Each forearm of a serving robot is covered by two half shells, glued together on the upright plane through its middle. This half fits both arms; its opposite closes the other side.

Datum: the elbow's axis, with lengths toward the wrist.
- Two flat ABS formers are glued inside: at 58 to 66 mm, about 34 mm to top and bottom and 38 mm to the side; and at 160 to 168 mm, about 34 and 35 mm. The hand starts at 168 mm.
- The upper arm ends in round cheeks of radius 29 mm about the elbow's axis, on both sides of the joint.
- Between the cheeks, a hood fixed to the upper arm fills the crook of the elbow, to keep fingers out. It is turned about the elbow's axis, 61 mm wide, with a radius of 56 mm in the middle that falls to 52 mm toward its rounded edges. The shell's upper edge must slide over it closely, without touching.
- The angle between upper arm and forearm runs from 76° to 131°. The shell must not touch the upper arm anywhere in that range.
- The load is carried by a steel link inside. The shell takes only handling.
- Indoors, wiped daily. 400 a year.

With the load in the link, the shell is only a skin: ABS, vacuum-formed, 2 mm thick and painted. A hollow tool gives the visible outside its shape, and the half narrows by 1.5° from its parting so that it draws out.

The forearm's inner and outer sides are alike, so this half covers the outside of the left arm and the inside of the right one, and one tool serves all 400.

The elbow end decides the trimming. Underneath, the edge follows an arc of 31.5 mm about the elbow's axis and so stays 2.5 mm outside the cheeks at every angle. Above, the edge slants forward at 68° to the forearm. With the arm bent right up, to 76°, it still stands open by 8° to the upper arm. The hood fills that gap: the edge slides over its top with under 2 mm between them, too close for a finger.

At the wrist the shell is cut off square at 168 mm, level with the former. Along the parting it stops 0.09 mm short, half of the glue line.

The model, in build123d:

```python
"""Forearm shell a."""

import math
from functools import cache
from build123d import *

FRONT, BACK = -1, 1
THIN_WALL = 2
EDGE = -0.09  # where the half of a formed shell ends, from its parting
DRAFT, END_DRAFT = 1.5, 1.2  # of the shells, from their parting; of their flat ends
RUN_OUT = 9  # how far a skin runs on past its parting, for the tool
ARM_LEAN = 17
FOREARM = 168
FOREARM_DIP = 8
FOREARM_SHELL = ((-12, -31, 31, 36, 36, 3.2, 3.2), (35, -34, 34, 39, 39, 3, 3), (90, -39, 39, 42, 42, 2.4, 2.4), (130, -39, 39, 40, 40, 2.2, 2.2), (178, -35, 35, 36, 36, 2.2, 2.2))
ELBOW_ROOM, ELBOW_MOUTH = 31.5, 8  # the forearm's rim from the elbow's axis; the angle that stays open with the arm bent right up
ELBOW_RANGE = (-5, 50)


def sin(degrees):
    return math.sin(math.radians(degrees))


def cos(degrees):
    return math.cos(math.radians(degrees))


def tan(degrees):
    return math.tan(math.radians(degrees))


def polar(r, angle):
    return r * cos(angle), r * sin(angle)


def upward(edges):
    face = Face(Wire(edges))
    return face if face.normal_at().Z > 0 else -face


def arcs(points):
    """A chain of arcs through an odd number of points."""
    return [Edge.make_three_point_arc(*points[k:k + 3]) for k in range(0, len(points) - 2, 2)]


@cache
def blend(rows):
    """The row at any share of the way through rows, on curves that never overshoot them."""
    rows = [(*r, 0)[:8] for r in rows]
    steps = [math.hypot(b[0] - a[0], max(abs(v - u) for u, v in zip(a[1:5], b[1:5]))) for a, b in zip(rows, rows[1:])]
    rates = [[(v - u) / h for u, v in zip(a, b)] for a, b, h in zip(rows, rows[1:], steps)]
    slopes = [rates[0], *([2 * p * q / (p + q) if p * q > 0 else 0 for p, q in zip(a, b)] for a, b in zip(rates, rates[1:])), rates[-1]]

    def row(share):
        way, k = share * sum(steps), 0
        while k < len(steps) - 1 and way > steps[k]:
            way, k = way - steps[k], k + 1
        t, h = way / steps[k], steps[k]
        return [(1 + 2 * t) * (1 - t) ** 2 * a + t * (1 - t) ** 2 * h * p + t * t * (3 - 2 * t) * b + t * t * (t - 1) * h * q for a, b, p, q in zip(rows[k], rows[k + 1], slopes[k], slopes[k + 1])]

    return row


def skin_spot(rows, side, share, turn):
    """A point of the front or back skin; turn runs from 0 to pi between its two partings."""
    along, low, high, front, back, full_front, full_back, slant = blend(rows)(share)
    deep, n = (back, full_back) if side == BACK else (front, full_front)
    if 0 < turn < math.pi:
        r = (abs(math.cos(turn)) ** n + math.sin(turn) ** n) ** (-1 / n)
        wide, out = r * math.cos(turn), r * math.sin(turn) * deep
    else:
        wide, out = (1, turn * deep) if turn <= 0 else (-1, (math.pi - turn) * deep)
    across = wide * ((high - low) / 2 - tan(DRAFT) * out)
    return (low + high) / 2 + across, side * out, along + slant * across


def under_skin(rows, side, share, turn, wall):
    """The point that lies wall under the skin, the way along the link there, and the outward normal."""
    step = 0.004
    ahead, behind, left, right = (skin_spot(rows, side, share + i * step, turn + j * step) for i, j in ((1, 0), (-1, 0), (0, 1), (0, -1)))
    along = Vector(*(a - b for a, b in zip(ahead, behind)))
    normal = Vector(*(a - b for a, b in zip(left, right))).cross(along).normalized() * side
    return Vector(skin_spot(rows, side, share, turn)) - normal * wall, along, normal


@cache
def skin(rows, side, wall=0, shut=(False, False), past=0, lying=False, count=32):
    """The front or back half of a link's body, wall under its skin, to past beyond the parting y = 0.
    It runs along z, or along x if lying. A room runs out through an open end, and stops a wall short of a shut one."""
    sections = []
    for k in range(count):
        row = blend(rows)(k / (count - 1))
        over = (RUN_OUT + 2) / row[3 if side == FRONT else 4]
        spots = [under_skin(rows, side, k / (count - 1), -over + j * (math.pi + 2 * over) / 26, wall) for j in range(27)]
        points = [spot for spot, *_ in spots]
        if k in (0, count - 1):
            level = row[0] + (1 if k else -1) * (-wall if shut[k > 0] else wall > 0)
            end = Vector(-row[7], (1 if k else -1) * side * tan(END_DRAFT) * shut[k > 0], 1)
            points = [p + way * ((Vector((row[1] + row[2]) / 2, 0, level) - p).dot(end) / way.dot(end)) for p, way, _ in spots]
        points = [Vector(p.Z, p.Y, p.X) for p in points] if lying else points
        sections.append(Wire([Edge.make_spline(points, parameters=list(range(27))), Edge.make_line(points[-1], points[0])]))
    return Solid.make_loft(sections).split(Plane((0, -side * past, 0), z_dir=(0, side, 0)))


def through(face):
    """Cuts an outline drawn in the front view right through the part being built."""
    extrude(Plane.XZ * face, amount=150, both=True, mode=Mode.SUBTRACT)


def keep_between(low, high):
    """Trims the part being built to two heights."""
    for z, keep in ((low, Keep.TOP), (high, Keep.BOTTOM)):
        if z is not None:
            split(bisect_by=Plane.XY.offset(z), keep=keep)


def elbow_cut():
    """What is trimmed from the forearm's end, to clear the elbow; x up, y toward the wrist."""
    shut = ELBOW_BENT + ELBOW_RANGE[0] - ELBOW_MOUTH
    way, out = Vector(sin(shut), cos(shut)), Vector(-cos(shut), sin(shut))
    start, far = out * ELBOW_ROOM, out * ELBOW_ROOM + way * 62
    corners = [Vector(-ELBOW_ROOM * cos(20), ELBOW_ROOM * sin(20)), Vector(-50, ELBOW_ROOM * sin(20)), Vector(-50, -30), Vector(far.X, -30), far, start]
    return upward(arcs([start, Vector(polar(ELBOW_ROOM, 130)), corners[0]]) + [Edge.make_line(a, b) for a, b in zip(corners, corners[1:])])


@cache
def make_forearm_shell_a():
    """Half of the forearm's cover. The origin lies on the elbow's axis; z runs toward the wrist, x is up, and the shell lies on the -y side of the parting."""
    with BuildPart() as shell:
        add(skin(FOREARM_SHELL, FRONT, past=EDGE, count=20))
        add(skin(FOREARM_SHELL, FRONT, THIN_WALL, past=1, count=20), mode=Mode.SUBTRACT)
        keep_between(None, FOREARM)
        through(elbow_cut())
    return shell.part


ELBOW_BENT = 90 - ARM_LEAN + FOREARM_DIP  # between upper arm and forearm

result = make_forearm_shell_a()
```
